A thumb lever that releases the length lock of a hedge-shear handle. Measured from its axle: forward toward the blades, heights up from the axle's centre, in mm.

- Axle: 3 mm slotted spring pin, held in two cheeks 15.6 apart; between them it can spring open to 3.5.
- Lock pin: 21.5 forward. Shank 5 mm, round head 8.5 x 3, its underside 2.5 up when locked. It must be lifted straight by at least 2.6.
- Rest: a floor at height 0, from 11.1 forward on.
- Behind the axle the housing's top lies at -1 and may stop the stroke. The housing is 37 wide, its sides rounded to a radius of 13.5, with rims 0.8 high from 1 to 5 and from 38 to 42 behind the axle.
- Between the cheeks the housing is open from the floor's edge to 8.7 behind the axle. The handle's tube lies beneath, its top at -4.
- Spring: 8 mm outside, 1 mm wire, 20 behind the axle, from -4 up to 5.5 at rest; 35 N when pressed.
- One gloved thumb, at most 35 N.
- Outdoors, 120,000 a year.

A gloved thumb wants a broad pad and the pin wants a narrow fork, so I mould both in one piece of PA6 with 30% glass, in yellow so that the control is easy to find.

An 8° swing lifts the pin by 21.5 x tan 8° = 3.0 mm, above the 2.6 needed. The fork is 2.5 mm thick and falls away in front, so it lifts the head at its middle and doesn't tilt the pin. The head has 0.3 mm of play.

The pad is 37 mm wide and runs from 7 to 46 mm behind the axle. At its middle the thumb needs 35 x 20 / 26.5 = 26 N; pressed close to the axle it needs more. Two ribs beneath meet the housing at full stroke.

The underside is cored to walls of about 2.2 mm, with a spigot that centres the spring. The axle's hole is 3.5 mm, so the opened spring pin can't jam the lever.

The model, in CadQuery:

```python
"""Lock lever."""

from math import radians, tan
import cadquery as cq

DRAFT, CORE_DRAFT = 1, 0.6
OUTER = (31, 21)
HOUSING_WALL = 3
AXLE_D = 3
AXLE_Z = 14.5
AXLE_PLAY = 0.5
LEVER_SWING, LEVER_WALL, LEVER_PLAY = 8, 2.2, 0.3
NOSE_W, NOSE_L, NOSE_TOP = 15, 26.5, 8
NOSE_STEP = (10, 4)  # ahead of this ramp the nose lies on the housing's floor, level with the axle
PAD_W, PAD_FROM, PAD_TO, PAD_R, PAD_CROWN, PAD_SKIRT, PAD_LIP = 37, 7, 46, 13, 5.5, -4.5, 4.5  # heights as pressed
PAD_RIB = (1.6, 36)  # two ribs under the pad meet the housing
LATCH_ARM = 21.5
LATCH_D = 5
LATCH_HEAD = (8.5, 3)
FORK_T, FORK_PLAY = 2.5, 0.3  # a fork in the nose lifts the pin by its head
SPRING_ARM = 20
SPRING_D = 8
SPRING_WIRE = 1
SPRING_FITTED = 9.5
HOUSING = tuple(size + 2 * HOUSING_WALL for size in OUTER)
TUBE_TOP = OUTER[1] / 2 - AXLE_Z
NOSE_FOOT = TUBE_TOP + LEVER_PLAY


def pad_vault(inset, start, lean=-3):
    """The room under the pad's curved top, inset from it, as the lever rests."""
    vault = (
        cq.Workplane("XZ", origin=(0, 0, PAD_CROWN - inset - 2 * PAD_R))
        .rect(PAD_W + 2 - 2 * inset, 4 * PAD_R)
        .extrude(-PAD_TO - 5)
        .edges("|Y")
        .fillet(PAD_R - inset)
        .rotate((0, 0, 0), (1, 0, 0), LEVER_SWING)
    )
    behind = (
        cq.Workplane("XY")
        .box(200, 200, 200, centered=(True, False, True))
        .rotate((0, 0, 0), (1, 0, 0), lean)
        .translate((0, start, 0))
    )
    return vault.intersect(behind)


def lever_outside():
    pad = (
        cq.Workplane("XY", origin=(0, (PAD_FROM + PAD_TO) / 2, NOSE_FOOT))
        .sketch()
        .rect(PAD_W + 0.5, PAD_TO - PAD_FROM)
        .vertices("<Y")
        .fillet(8)
        .reset()
        .vertices(">Y")
        .fillet(2.5)
        .finalize()
        .extrude(2 * PAD_R - 6, taper=3)
    )
    middle = pad_vault(-1, PAD_FROM + PAD_LIP, 3).cut(pad_vault(-2, PAD_TO - PAD_LIP - 1))
    rims = pad_vault(-0.5, PAD_FROM - 1).cut(middle)  # a raised rim at each end
    pad = pad.intersect(pad_vault(0, PAD_FROM - 1).union(rims))
    nose = (
        cq.Workplane("XY", origin=(0, (SPRING_ARM - NOSE_L) / 2, NOSE_FOOT))
        .sketch()
        .rect(NOSE_W, NOSE_L + SPRING_ARM)
        .vertices()
        .fillet(1.5)
        .finalize()
        .extrude(NOSE_TOP - NOSE_FOOT, taper=DRAFT)
        .faces(">Z")
        .edges()
        .fillet(0.8)
    )
    return pad.union(nose)


def under_nose():
    """All that lies under the lever's nose, from the axle."""
    return (
        cq.Workplane("YZ", origin=(-2 * PAD_W, 0, 0))
        .polyline([(-3 * NOSE_L, 0), (-NOSE_STEP[0], 0), (-NOSE_STEP[1], NOSE_FOOT),
                   (-NOSE_STEP[1], -AXLE_Z), (-3 * NOSE_L, -AXLE_Z)])
        .close()
        .extrude(4 * PAD_W)
    )


def fork_room(reach=NOSE_L + 1):
    """A T-slot for the latch pin, open at the nose's end; the fork falls away in front, so that it lifts the head at its middle."""
    back = LATCH_HEAD[0] / 2 + FORK_PLAY
    top, fall = FORK_T + LATCH_HEAD[1] + FORK_PLAY, (NOSE_L - LATCH_ARM) * tan(radians(LEVER_SWING))
    head = (
        cq.Workplane("YZ", origin=(-back, 0, 0))
        .polyline([(back - LATCH_ARM, FORK_T), (back - LATCH_ARM, top), (-NOSE_L, top + 0.1), (-reach, top + 0.1),
                   (-reach, FORK_T - fall), (-NOSE_L, FORK_T - fall), (-LATCH_ARM, FORK_T)])
        .close()
        .extrude(2 * back)
    )
    pin = cq.Workplane("XY", origin=(0, -LATCH_ARM, 0)).circle(LATCH_D / 2 + FORK_PLAY).extrude(FORK_T)
    slot = (
        cq.Workplane("XY", origin=(0, -(reach + LATCH_ARM) / 2, 0))
        .rect(LATCH_D + 2 * FORK_PLAY, reach - LATCH_ARM)
        .extrude(FORK_T)
    )
    return head.union(pin.union(slot))


pressed = cq.Location((0, 0, 0), (1, 0, 0), LEVER_SWING)

rib_growth = 2 * (2 * NOSE_TOP) * tan(radians(CORE_DRAFT))
rib = (
    cq.Workplane("XY", origin=((NOSE_W - LEVER_WALL) / 2, PAD_RIB[1] / 2, NOSE_FOOT))
    .rect(*PAD_RIB)
    .workplane(offset=2 * NOSE_TOP)
    .rect(PAD_RIB[0] + rib_growth, PAD_RIB[1] + rib_growth)
    .loft(ruled=True)
)
hollow = pad_vault(LEVER_WALL, PAD_FROM - 1).cut(rib).cut(rib.mirror("YZ"))

# the ribs lie flat on the housing when the pad is pressed
ribs = [(pressed * cq.Location((0, y, HOUSING[1] / 2 - AXLE_Z))).toTuple()[0][1:] for y in (PAD_FROM - 1, PAD_RIB[1] + 2)]
under_ribs = (
    cq.Workplane("YZ", origin=(-NOSE_W / 2 - 1, 0, 0))
    .polyline([(0, NOSE_FOOT), (2, NOSE_FOOT + 0.4), *ribs, (PAD_RIB[1] + 2, NOSE_FOOT)])
    .close()
    .extrude(NOSE_W + 2)
)

# under the skirt
under_skirt = (
    cq.Workplane("XY")
    .box(2 * PAD_W, 2 * PAD_TO, PAD_R, centered=(True, False, False))
    .translate((0, 0, PAD_SKIRT - PAD_R))
    .rotate((0, 0, 0), (1, 0, 0), LEVER_SWING)
)

# behind the fork the nose is a channel
channel_l = PAD_FROM + LATCH_ARM - LATCH_HEAD[0] / 2
channel = (
    cq.Workplane("XY", origin=(0, PAD_FROM + LEVER_WALL - channel_l / 2, NOSE_FOOT))
    .rect(NOSE_W - 2 * LEVER_WALL + 0.6, channel_l)
    .extrude(NOSE_TOP - LEVER_WALL - NOSE_FOOT, taper=CORE_DRAFT)
)
hollow = hollow.union(under_ribs).union(under_skirt).union(channel)

lever = lever_outside().cut(hollow).cut(under_nose()).cut(fork_room())

# the spring's seat and spigot
spring_top = cq.Workplane("XY", origin=(0, SPRING_ARM, TUBE_TOP + SPRING_FITTED))
seat = spring_top.circle(SPRING_D / 2 + 0.3).extrude(1.6)
spigot = (
    cq.Workplane("XY", origin=(0, SPRING_ARM, TUBE_TOP + SPRING_FITTED))
    .circle(SPRING_D / 2 - SPRING_WIRE - 0.3)
    .workplane(offset=-2)
    .circle(SPRING_D / 2 - SPRING_WIRE - 0.8)
    .loft(ruled=True)
)
lever = lever.union(seat).union(spigot)

axle = cq.Workplane("YZ", origin=(-PAD_W / 2, 0, 0)).circle((AXLE_D + AXLE_PLAY) / 2).extrude(PAD_W)
lever = lever.cut(axle)

result = lever
```
